Inside a small drone's hull, a frame must guide a slide-in battery and carry the flight board above it. 3,000 a year; simple tooling. Origin: middle of the four rotors, 2 behind the hull's own middle, belly z 0, tail +y; mm.

- Battery pack: 22.2 wide, z 5.9 to 16.0, front end y -19.2, pushed in from the tail against foam 1.4 thick. Side barbs reach x ±14.1 at y 27.4, with 45° backs; pull-out 15 N. Its door, y 35.4, may be pushed 0.6 further.
- Flight board: underside z 19.8, 1.4 screws at (±11, -22.3) and (±11, 21.5). Its gyro dislikes sway at 327 to 418 Hz.
- Hull: seats z 2.4 at (±10.6, -27) and (±10.6, 27.5), 1.4 screws from below; side walls 30.0 apart at z 6.8, leaning out 0.5° each.
- Sensor board: top face z 5.0, held down by this part; its parts face the floor. Its lead, within x ±5, loops up ahead of the battery between y -26.4 and -21.9.
- Motor leads and plugs, 1.3 thick, rise beside the hull walls, apart from the battery.

The pack needs a floor, a roof and side walls, which normally means slides. Here the PC-ABS moulding draws straight: its floor is open wherever the front bridge or the rear columns' heads overhang, and the edges where the mould shuts lean 3°.

- Two unbroken rails and walls 22.4 mm apart guide the pack. The bridge's underside at z 16.15 leaves 0.15 mm above it, and ramps lead it under.
- A wall at y -20.6 backs the foam, which pushes the barbs against two catches. Low curbs, up to z 8.8, carry the side walls' line on to y 34.8, where their ends stop the door.
- The 1.2 mm side walls rise to the board and leave 2.6 mm to the hull as a shaft for the leads.
- Four 4 mm columns take the board's screws.
- A rib from each column presses 0.1 mm into the hull wall at the top, so the board can't sway. The first resonance is estimated near 680 Hz, still to be tested.

CAD program (CadQuery, mm):

```python
"""Battery tray."""

import math
import cadquery as cq

DRAFT = 0.5
SHUT_OFF = 3  # the lean of edges along which a mould's halves shut on each other
THIN = 0.9  # least wall and rib
PLAY = 0.1  # a side, between mouldings
BODY_W = 33
NOSE_Y = -41
TAIL_Y = 37
WALL = 1.5
ARM_Z0 = 6.8
PILOT_D = 1.1
BOSS_D = 3.2
FRONT_LEG_Y, REAR_LEG_Y, LEG_Z = -27, 27.5, 2.4  # tray, ahead of the cell and below its rear end
LEGS = [(s * 10.6, y) for y in (FRONT_LEG_Y, REAR_LEG_Y) for s in (1, -1)]
FRONT_BOSS_Y, REAR_BOSS_Y, COLUMN_D = -22.3, 21.5, 4  # flight board
BOSSES = [(s * 11, y) for y in (FRONT_BOSS_Y, REAR_BOSS_Y) for s in (1, -1)]
CELL_H = 8
SWELL = 0.7
PACK_Y0 = -19.2
PACK_NOSE = 0.4
PACK_PLAY = 0.15
COVER_T = 0.5
TRAY_Z, TRAY_W, BAY_W, RAIL_X, SILL_L, CURB_Z, CURB_FLARE = 5.0, 24.8, 22.4, 6.5, 3, 8.8, 0.6
BRIDGE_Y1, BRIDGE_T, RAMP_L, RAMP_H, AIR_GAP_L = -17, 1.3, 1.3, 0.8, 12
TRAY_FILLET_R = 0.55
WALL_PAST = 0.7  # the tray's walls run on past bridge and columns, as far as the openings under them
HULL_RIB_T, HULL_RIB_PRESS, CATCH_T, CATCH_END_Y = 1.2, 0.1, 1.1, 33.3
DOOR_Y = 35.4
OVERTRAVEL = 0.6
LATCH_X = 13.4
LATCH_L = 10
LATCH_BARB = 0.7
LATCH_NOSE = 1.7
LATCH_LAND = 0.3
PAD_FITTED = 1.4
PACK_Z = TRAY_Z + THIN
CELL_Z = PACK_Z + THIN
RIM_Z = CELL_Z + CELL_H + SWELL
PACK_TOP = RIM_Z + COVER_T
BRIDGE_Z = PACK_TOP + PACK_PLAY
STOP_Y = PACK_Y0 - PAD_FITTED
FLIGHT_Z = 19.8


def lean(height, angle=DRAFT):
    return height * math.tan(math.radians(angle))


def turned(*profile):
    """A body of revolution about z, from corners (radius, z)."""
    return cq.Workplane("XZ").polyline(profile).close().revolve(360, (0, 0, 0), (0, 1, 0))


def pin(d, z0, z1, angle=DRAFT):
    """A round boss or core pin, d across at z1 and growing toward its root at z0."""
    return turned((0, z0), (d / 2 + lean(abs(z1 - z0), angle), z0), (d / 2, z1), (0, z1))


def tapered(sketch, z0, z1, angle=DRAFT):
    """The sketch at z0, narrowing with its draft up or down to z1."""
    body = sketch.extrude(abs(z1 - z0), taper=angle)
    if z1 < z0:
        body = body.mirror("XY")
    return body.translate((0, 0, z0))


def rectangle(x0, x1, y0, y1):
    return cq.Workplane("XY").moveTo((x0 + x1) / 2, (y0 + y1) / 2).rect(abs(x1 - x0), abs(y1 - y0))


BRIDGE_Y0, SILL_Y = FRONT_BOSS_Y - COLUMN_D / 2 - 0.3, DOOR_Y - OVERTRAVEL
LATCH_TIP_Y = DOOR_Y - LATCH_L
LATCH_CREST_Y = LATCH_TIP_Y + LATCH_NOSE + LATCH_LAND


def under_overhangs():
    """The tray's floor is open under the bridge and under the heads of the rear columns, so that it draws without slides. These hold the pack down, and ramps lead it under them.
    The rooms' open sides lean, for there the mould's halves shut on each other; the wall that stops the pack parts the front room."""
    below, r = TRAY_Z - 1, COLUMN_D / 2
    half, spread, draft = BAY_W / 2 + lean(BRIDGE_Z - below) + PLAY, PACK_PLAY + lean(BRIDGE_Z - below, SHUT_OFF), lean(BRIDGE_Z - below)
    overhangs = ((-BODY_W / 2, BRIDGE_Y0 + draft, BRIDGE_Y1, RAMP_H / 2), (BOSSES[0][0] - r, REAR_BOSS_Y - r, REAR_BOSS_Y + r, RAMP_H))
    rooms = cq.Workplane("XY")
    for x0, y0, y1, rise in overhangs:
        top = BRIDGE_Z + 2 * rise
        ceiling = (
            cq.Workplane("YZ")
            .polyline([(y0 - spread, BRIDGE_Z), (y1 - RAMP_L, BRIDGE_Z), (y1 + RAMP_L, top), (y0 - spread, top)])
            .close()
            .extrude(BODY_W, both=True)
        )
        room = tapered(rectangle(x0 - spread, BODY_W / 2 + spread, y0 - spread, y1 + spread), below, top, SHUT_OFF)
        rooms = rooms.union(room.cut(ceiling))
    return (
        rooms.mirror("YZ", union=True)
        .intersect(tapered(rectangle(-half, half, NOSE_Y, TAIL_Y), below, FLIGHT_Z))
        .cut(tapered(rectangle(-BODY_W, BODY_W, STOP_Y - THIN - draft, STOP_Y + draft), BRIDGE_Z, below))
        .edges()
        .filter(lambda e: abs(e.Center().y - STOP_Y + THIN / 2) < THIN and e.Center().z > TRAY_Z)
        .fillet(TRAY_FILLET_R)
    )


def beyond_ribs():
    """What trims the two ribs of the left side: their ends lean out, and press on the hull's wall at the top."""
    top = BODY_W / 2 - WALL + lean(FLIGHT_Z - ARM_Z0) + HULL_RIB_PRESS
    foot = top - lean(FLIGHT_Z - TRAY_Z, SHUT_OFF)
    blocks = cq.Workplane("XY")
    for y in (FRONT_BOSS_Y, REAR_BOSS_Y):
        blocks = blocks.union(tapered(rectangle(foot, foot + 2 * COLUMN_D, y - COLUMN_D, y + COLUMN_D), TRAY_Z, FLIGHT_Z, SHUT_OFF))
    return blocks


def make_battery_tray():
    """The pack slides on two unbroken rails between two walls. The walls rise to the flight board, carry it, and shut the motors' leads out of the bay."""
    half, outer, catch_x = BAY_W / 2, TRAY_W / 2, LATCH_X + PLAY
    front, ear_x = FRONT_LEG_Y - BOSS_D / 2 - 0.3, LEGS[0][0] - BOSS_D / 2 - 0.3
    catch_y = LATCH_CREST_Y + LATCH_X + LATCH_BARB - catch_x
    side = [
        (RAIL_X, SILL_Y - SILL_L), (RAIL_X, BRIDGE_Y0), (ear_x, BRIDGE_Y0), (ear_x, front), (outer, front),
        (outer, catch_y), (catch_x + CATCH_T, catch_y), (catch_x + CATCH_T, CATCH_END_Y), (outer, CATCH_END_Y), (outer, SILL_Y),
    ]
    floor = cq.Workplane("XY").polyline(side + [(-x, y) for x, y in reversed(side)]).close()
    # it leads the pack in under its latches, and its end stops the door
    curb = cq.Workplane("XY").polyline([
        (half, front), (outer, front), (outer, SILL_Y - SILL_L), (outer + CURB_FLARE / 2, SILL_Y), (half + CURB_FLARE, SILL_Y), (half, SILL_Y - SILL_L),
    ]).close()
    # the door's barb springs out ahead of it
    catch = cq.Workplane("XY").polyline([
        (catch_x, catch_y), (catch_x + CATCH_T, catch_y), (catch_x + CATCH_T, CATCH_END_Y),
        (catch_x + CURB_FLARE, CATCH_END_Y), (catch_x, CATCH_END_Y - CURB_FLARE),
    ]).close()

    tray = (
        tapered(curb, TRAY_Z, CURB_Z)
        .union(tapered(catch, TRAY_Z, RIM_Z))
        .union(tapered(rectangle(half, outer, BRIDGE_Y0 - WALL_PAST, REAR_BOSS_Y + COLUMN_D / 2 + WALL_PAST), TRAY_Z, FLIGHT_Z))
        # A gap at the top lets air in under the board
        .cut(tapered(rectangle(0, BODY_W, -AIR_GAP_L / 2, AIR_GAP_L / 2), FLIGHT_Z, BRIDGE_Z))
    )
    # Columns for the board's screws. A rib from each closes the leads' shaft; its end leans out and presses on the hull's wall, so that the board can't sway
    for x, y in BOSSES[::2]:
        tray = tray.union(pin(COLUMN_D, TRAY_Z, FLIGHT_Z).translate((x, y, 0)))
        tray = tray.union(tapered(rectangle(half, BODY_W / 2, y - HULL_RIB_T / 2, y + HULL_RIB_T / 2), TRAY_Z, FLIGHT_Z))
    tray = (
        tray.cut(beyond_ribs())
        .mirror("YZ", union=True)
        .union(tapered(floor, TRAY_Z, PACK_Z))
        # The bridge at the front, with the wall that carries the foam and shields the sensor lead
        .union(tapered(rectangle(-half - THIN / 2, half + THIN / 2, BRIDGE_Y0, BRIDGE_Y1), TRAY_Z, BRIDGE_Z + BRIDGE_T))
        .cut(under_overhangs())
    )
    rails = tray.edges("|Y").filter(
        lambda e: abs(e.Center().z - PACK_Z) < PLAY
        and BRIDGE_Y1 < e.Center().y < REAR_BOSS_Y - COLUMN_D
        and abs(abs(e.Center().x) - half) < PLAY
    )
    tray = rails.fillet(TRAY_FILLET_R)
    tray = tray.cut(cq.Workplane("YZ").moveTo(SILL_Y, PACK_Z).polygon(4, 2 * PACK_NOSE).extrude(half, both=True))
    for x, y in BOSSES:
        tray = tray.cut(pin(PILOT_D, FLIGHT_Z, BRIDGE_Z).translate((x, y, 0)))
    for x, y in LEGS:
        tray = tray.union(pin(BOSS_D, TRAY_Z, LEG_Z).translate((x, y, 0)))
        tray = tray.cut(pin(PILOT_D, LEG_Z, PACK_Z).translate((x, y, 0)))
    return tray


result = make_battery_tray()
```
